Datum: the shoulder in a joint housing where this piece sits, in a 107.6 recess above an 85 H6 motor bore; z toward the lid, 0° toward the side port.

It holds the motor axle's rear bearing, 25 × 37 × 7, from z −3 to 4, fixed both ways. Coils reach z −3 between diameters 65.6 and 80.6. Inside them the rotor spins, up to z −6.5. Above the bearing a spacer 29 across spins with the axle, then a locking ring 33 across from z 5.8 and a washer 35 across from z 7. The housing has M3 threads on a 97 circle at 30, 150, 210 and 330°.

A brake pin, 6.94 × 7.5, slides along z at radius 32.6, 180°. Its top moves between z 7.5 and 10, and its spring stands 0.7 below its lowest position. Brake arms pass at z 8 to 9.5 and strike it with up to 1,070 N.

A circuit board stands above on four M3 studs (98 circle, from 45°) and two 2.5 dowels (92 circle, 20° and 190°). Wires pass at 0°, beyond 33 mm from the axis, in a lane 20 wide. 12,000 a year.

The plate has to centre a bearing and take a hammer blow. I turn it from 6061-T6, so that the bearing seat and the 84.985 spigot that enters the motor bore can be held true to each other. The plate is 4 mm thick and 107 across.

The seat is 36.985, a light press. A lip above the bearing and a snap ring in a groove below hold it both ways.

The blow lands at z 8.75. A raised rim, 11 wide, therefore carries the pin's 7 mm guide up to z 7.5, half a millimetre under the arms. The lifted pin still has about 4.7 mm in the guide. Direct load plus tilt give 33 + 151 = about 180 MPa at the edge, below the alloy's yield of 276. The guide is blind, with 0.8 mm of floor left to seat the spring.

A 20 mm notch lets the wires by. The stud, screw and dowel holes go right through, the dowel holes 0.02 under size to grip.

The part in CadQuery (millimetres):

```python
"""Large bearing plate. The housing's shoulder, the brief's z 0, lies at z 14 here."""

import math
import cadquery as cq

CLEARANCE = {2.5: 2.7, 3: 3.4, 4: 4.5, 6: 6.6}
BREAK = 0.3  # broken edge
SEAT_PRESS = 0.015
CLOSE_PLAY = 0.015  # on the diameter, in each fit that centres the wave generator in its gear
PIN_PRESS = 0.02  # on the diameter
HUB_RIB = 1.5  # between lip seal and front bearing
MAGNET_OVER = 2
PLATE, PLATE_PILOT, PLATE_LIP, SNAP_LAND = 4, 1.5, 1.5, 1.2  # rear bearing plate
PLATE_SCREW = 3
NOTCH, NOTCH_RADIUS = 20, 4.5  # the wires' way past the bearing plate
STAR_LIFT = 4
STAR_CLEAR = 0.5
PIN_GUIDE = 7
PIN_LENGTH = 7.5
PIN_INSET = 2.4  # from the solenoid's axis toward the axle, so that an arm meets the pin squarely with its flank
PLATE_RIM, PLATE_RIM_WIDTH = STAR_LIFT - STAR_CLEAR, PIN_GUIDE + 4
PIN_FOOT = PLATE_RIM - PIN_LENGTH
GUIDE_END, GUIDE_FLOOR = PIN_FOOT - 0.2, PIN_FOOT - 0.7
POST = 3
BOARD_DOWEL = 2.5


def polar(radius, degrees):
    return radius * math.cos(math.radians(degrees)), radius * math.sin(math.radians(degrees))


def around(circle, angles):
    return [polar(circle / 2, a) for a in angles]


class Joint:
    """A joint module. Origin: where the side port's axis meets the joint's; +x to the port, +z to the lid, the output below."""

    def __init__(self):
        self.seal_top = self.gear_seat + self.seal[2]
        self.hub_floor = self.seal_top + HUB_RIB
        self.front_z = self.hub_floor + self.preload[3]
        self.hub_top = self.front_z + self.front[2]
        self.rotor_z = self.hub_top + 2
        self.stator_z = self.rotor_z + MAGNET_OVER
        self.winding_top = self.stator_z + self.stack + self.winding
        self.plate_seat = self.winding_top + 1.5 + PLATE_PILOT
        self.plate_top = self.plate_seat + PLATE
        self.rear_z = self.plate_top - self.rear[2]
        self.snap_z = self.rear_z - self.snap[1] - 0.1
        self.plate_foot = self.snap_z - SNAP_LAND
        self.rib_spots = around(self.rib_circle, self.rib_angles)
        self.post_spots = around(self.post_circle, self.post_angles)
        self.board_dowel_spots = around(self.dowel_circle, self.dowel_angles)
        self.pin_radius = self.solenoid_radius - PIN_INSET
        self.pin_spot = polar(self.pin_radius, self.pin_angle)


class Large(Joint):
    post_circle, post_angles = 98, [45, 135, 225, 315]
    # size 25 gear and all that lies behind it
    gear_seat = -31
    rib_circle, rib_angles = 97, [30, 150, 210, 330]
    seal, front, rear = (30, 40, 4), (30, 42, 7), (25, 37, 7)  # bore, outside, width
    snap = (38, 1.2, 2.3)  # snap ring: groove, thickness, width
    preload = (35, 41.6, 0.5, 2, 3.3)  # bore, outside, sheet, fitted and free height
    stator, stack, winding = 85, 18, 5.5
    plate, notch_x, dowel_circle, dowel_angles = 107, 33, 92, [20, 190]
    solenoid_radius, pin_angle = 35, 180


LARGE = Large()


def broken(profile):
    """A turned profile of (diameter, z) corners; a third number is the chamfer of that corner."""
    points = []
    for before, corner, after in zip(profile[-1:] + profile[:-1], profile, profile[1:] + profile[:1]):
        for other in (before, after) if len(corner) > 2 else ():
            share = corner[2] / math.hypot((other[0] - corner[0]) / 2, other[1] - corner[1])
            points.append((corner[0] + (other[0] - corner[0]) * share, corner[1] + (other[1] - corner[1]) * share))
        if len(corner) == 2:
            points.append(corner)
    return points


def revolved(profile):
    """Revolves a profile about the z axis."""
    points = [(d / 2, z) for d, z in broken(profile)]
    return cq.Workplane("XZ").polyline(points).close().revolve(360, (0, 0, 0), (0, 1, 0))


def bores(spots, diameter, start, end):
    """Round holes along the z axis."""
    return cq.Workplane("XY", origin=(0, 0, start)).pushPoints(spots).circle(diameter / 2).extrude(end - start)


def bearing_plate_profile(j):
    """Lip and snap ring hold the rear bearing, and with it the axle, both ways. The rim under the star's arms guides the brake pin and takes its blow."""
    pilot, seat, hub, under = j.stator - CLOSE_PLAY, j.rear[1] - SEAT_PRESS, j.rear[1] + 6, j.plate_seat - PLATE_PILOT
    dish, rim, floor, top = 2 * j.pin_radius - PLATE_RIM_WIDTH, 2 * j.pin_radius + PLATE_RIM_WIDTH, j.plate_top + PLATE_LIP, j.plate_top + PLATE_RIM
    return [(seat, j.plate_foot, BREAK), (hub, j.plate_foot, BREAK), (hub, under), (pilot, under, BREAK), (pilot, j.plate_seat), (j.plate, j.plate_seat, BREAK),
            (j.plate, j.plate_top, BREAK), (rim, j.plate_top), (rim, top, BREAK), (dish, top, BREAK), (dish, floor), (j.rear[1] - 3, floor, BREAK),
            (j.rear[1] - 3, j.plate_top), (seat, j.plate_top)]


def bearing_plate(j):
    top = j.plate_top + PLATE_RIM
    notch = (
        cq.Workplane("XY", origin=(j.notch_x + j.plate / 2, 0, j.plate_foot))
        .rect(j.plate, NOTCH)
        .extrude(top - j.plate_foot)
        .edges("|Z")
        .fillet(NOTCH_RADIUS)
    )
    plate = (
        revolved(bearing_plate_profile(j))
        .cut(bores([(0, 0)], j.snap[0], j.snap_z, j.rear_z))
        .cut(notch)
    )
    for spots, hole in ((j.rib_spots, CLEARANCE[PLATE_SCREW]), (j.post_spots, POST), (j.board_dowel_spots, BOARD_DOWEL - PIN_PRESS)):
        plate = plate.cut(bores(spots, hole, j.plate_foot, top))
    return (
        plate
        .cut(bores([j.pin_spot], PIN_GUIDE, j.plate_top + GUIDE_END, top))
        .cut(bores([j.pin_spot], PIN_GUIDE - 0.2, j.plate_top + GUIDE_FLOOR, top))  # its floor seats the pin's spring
    )


result = bearing_plate(LARGE)
```
